The shallow drawer of a nightstand is a box 360 mm long, and this is its side wall, used on the left and on the right: 6,000 a year. Taking the front lower corner as datum, 12 mm end walls butt against the inner face at the very front and rear, with 6 x 30 mm dowels at heights of 34 and 82 mm. A 6 mm floor has its underside at 10 mm and reaches 5.5 mm into the wall. On the outer face a ball slide is fixed 45 mm up, through holes 38, 153 and 268 mm back, with screws that enter 9.75 mm. The opening gives room from 11 mm below the datum to 137 mm above it. The loaded drawer weighs 8.5 kg, half on each slide. The contents need at least 80 mm of depth.

With the floor's top at 16 mm, a wall 108 mm high gives 92 mm of depth inside and stays 29 mm below the top of the opening. I rout it from 12 mm MDF and paint it.

The thickness comes from the cuts on both faces. The floor groove is 6.4 mm wide and 6 mm deep, half the board, and runs straight through, so the cutter needs no stopped ends. The dowel holes are 8.5 mm deep. The slide pilots are 9.8 mm deep from outside, which leaves 2.2 mm, so the screws don't break into the drawer.

A left and a right wall would differ only in the slide holes. I drill both sets, six pilots in all, mirrored about the middle of the length. The dowel holes are symmetrical already, so one part serves both hands.

CAD program (CadQuery, mm):

```python
"""Upper drawer side.

The origin is midway along the lower edge, on the outer face; y is up and z points into the drawer.
The front end is at x = -180 on the left of the drawer, and at x = 180 on the right.
"""

import cadquery as cq

DOWEL_D = 6
DOWEL_IN_BOX = 8
BOX_FACE_BORE = (DOWEL_D, DOWEL_IN_BOX + 0.5)
PILOT_D = 2.5
SET_BACK = 3  # the rails begin so far behind a shut front, so that their bumpers stop the drawer
INNER_HOLES = (35, 150, 265)
BOX_PILOT = (PILOT_D, 9.8)
BOX_T = 12
BOX_L = 360  # longer than the slides' travel, which keeps an open drawer's load nearer the feet
GROOVE_Y = 10
GROOVE_W = 6.4
GROOVE_DEEP = 6
ROW_LOW, ROW_HIGH = 34, 26  # a box's dowels, from its lower and upper edge


class Drawer:
    def __init__(self, box_z, box_h, slide_z):
        self.box_z = box_z
        self.box_h = box_h
        self.slide_z = slide_z

    @property
    def rows(self):
        return ROW_LOW, self.box_h - ROW_HIGH

    @property
    def corner_dowels(self):
        return [(s * (BOX_L - BOX_T) / 2, y) for s in (-1, 1) for y in self.rows]

    def slide_screws(self, hand):
        return [(hand * (SET_BACK + x - BOX_L / 2), self.slide_z - self.box_z) for x in INNER_HOLES]

    @property
    def slide_pilots(self):
        """For both hands, so that one side serves left and right."""
        return self.slide_screws(1) + self.slide_screws(-1)


UPPER = Drawer(box_z=485, box_h=108, slide_z=530)
FROM_EDGE = (True, False, False)


def box_wall(length, height):
    groove = (
        cq.Workplane("XY", origin=(0, GROOVE_Y, BOX_T - GROOVE_DEEP))
        .box(length, GROOVE_W, GROOVE_DEEP, centered=FROM_EDGE)
    )
    return cq.Workplane("XY").box(length, height, BOX_T, centered=FROM_EDGE).cut(groove)


d = UPPER
pilot_d, pilot_depth = BOX_PILOT

side = (
    box_wall(BOX_L, d.box_h)
    .copyWorkplane(cq.Workplane("XY", origin=(0, 0, BOX_T)))
    .pushPoints(d.corner_dowels)
    .hole(*BOX_FACE_BORE)
    .copyWorkplane(cq.Workplane("XY"))
    .pushPoints(d.slide_pilots)
    .circle(pilot_d / 2)
    .cutBlind(pilot_depth)
)

result = side
```
